A drone's camera hangs from an arch made of two thin plates, and four of these spacers tie the plates together. The plates' inner faces are 28 mm apart, and an M3 x 8 screw comes through each 2 mm plate at either end, on a common axis. The narrowest place is a bar 13 mm high, with the screw in its middle. Further down, two bearing blocks, also 28 mm wide, are screwed between the plates. The arch carries a camera of 1 kg that sways in gusts, so the plates must not rock against each other. Yearly need is 800.

The plates are only as parallel as these four lengths and the two blocks' widths are equal, so I face drawn 6061-T6 bar on the lathe to 28 mm and clamp each plate hard against the ends.

A diameter of 5.5 mm is enough: round an M3 thread it leaves 1.25 mm of wall, and it stays well inside the 13 mm bar. A plain tube with one long bolt would also hold the distance, but the bolt would clamp nothing until both plates were in place. With a thread in each end, one plate can be fitted and its spacers tightened before the other goes on.

Each end is drilled 10 mm deep and tapped for 7.5 mm. The screw reaches 6 mm in, so it never runs out of thread, and the middle stays solid. The end edges have 0.3 mm chamfers.

CAD program (CadQuery, mm):

```python
"""Arch spacer: round bar with a blind M3 hole in each end. It stands on z = 0."""

import cadquery as cq

LEAD = 0.3
THREAD_DEPTH, DRILL_DEPTH = 7.5, 10  # blind M3 holes
ARCH_GAP = 28
ARCH_SPACER_D = 5.5


def blind_thread(d, core, thread, drilled):
    """A blind tapped hole from z = 0 downward, with its drill's point."""
    return (
        cq.Workplane("XZ")
        .polyline([(0, 0), (d / 2, 0), (d / 2, -thread), (core / 2, -thread), (core / 2, -drilled), (0, -drilled - 0.3 * core)])
        .close()
        .revolve(360, (0, 0), (0, 1))
    )


diameter = ARCH_SPACER_D
length = ARCH_GAP

hole = blind_thread(3, 2.5, THREAD_DEPTH, DRILL_DEPTH)

result = (
    cq.Workplane("XY")
    .circle(diameter / 2)
    .extrude(length)
    .edges("%CIRCLE")
    .chamfer(LEAD)
    .cut(hole.translate((0, 0, length)))
    .cut(hole.rotate((0, 0, 0), (1, 0, 0), 180))
)
```
